The motor unit that winds our breaker's springs hangs on an outer wall. A flat 4 mm stay ties its free end to an inner partition, so that the chain's pull bends neither. I need the anchor for that stay on the partition, 1,000 a year.

Datum is the axis of the M8 x 20 screw that clamps the stay, with a 1.6 mm washer under its head. The partition's face is 14 mm to the right of it and parallel to it. The partition's lower edge lies 21 mm below the axis, and a cable bushing begins 31 mm above. The stay lies flat against your front face, square to the screw. When the motor stalls, the stay pulls up or down with 0.8 kN. The partition is 4 mm mild steel in a welded, powder-coated frame.

This is a bracket with one thread and one welded edge, so I cut it flat from 8 mm S235 plate and stand it edge-on to the partition. Eight millimetres gives the M8 thread a full diameter of engagement, and no nut has to be held inside the frame.

The welded edge is 38 mm long, 19 mm to each side of the screw, and ends 2 mm above the partition's lower edge. From there the lug narrows to 20 mm at its tip, 10 mm beyond the screw, with 5 mm corner radii.

The pull acts parallel to the plate: 0.8 kN x 14 mm = 11 N m on a modulus of 8 x 38²/6 = 1,925 mm³, or 6 MPa. It runs 6 mm in front of the plate's middle, and that twist of 5 N m adds 7 MPa of shear. Strength isn't what sets the size; thread and weld length do. The hole is tapped before welding, and the lug is coated with the frame, with a plug in the thread to keep the powder out.

The part in OpenSCAD (millimetres):

```openscad
// Stay lug. Welded to the right inner partition, for the motor stay.
// Drawn in the breaker's coordinates: x to the right, y to the rear, z up.
// The screw's axis runs along y at x = 27, z = 168; the lug's front face is
// y = 20, and the partition's face x = 41.

$fn = 96;

INNER_X = 41;
CASE_FRONT = 20;
STAY_BOLT = [27, 168];
STAY_LUG_T = 8;
BOLT_HOLE = 8;
ROOT_HALF = 19;   // half height at the partition
TIP_HALF = 10;    // half height at the free end
TIP_REACH = 10;   // from the bolt to the free end
TIP_R = 5;
eps = 0.01;

x = STAY_BOLT[0];
z = STAY_BOLT[1];
back = CASE_FRONT + STAY_LUG_T;

// Extrudes an (x, z) profile along y.
module pad_y(start, end) {
    translate([0, end, 0])
        rotate([90, 0, 0])
            linear_extrude(end - start)
                children();
}

module lug_outline() {
    slope = atan((ROOT_HALF - TIP_HALF) / (INNER_X - x + TIP_REACH));
    // From a tip corner to where its rounding begins
    tangent = TIP_R * tan((90 - slope) / 2);

    hull() {
        polygon([[INNER_X, z - ROOT_HALF], [INNER_X, z + ROOT_HALF], STAY_BOLT]);
        for (side = [-1, 1])
            translate([x - TIP_REACH + TIP_R, z + side * (TIP_HALF - tangent)])
                circle(TIP_R);
    }
}

difference() {
    pad_y(CASE_FRONT, back)
        lug_outline();
    pad_y(CASE_FRONT - eps, back + eps)
        translate(STAY_BOLT)
            circle(d = BOLT_HOLE);
}
```
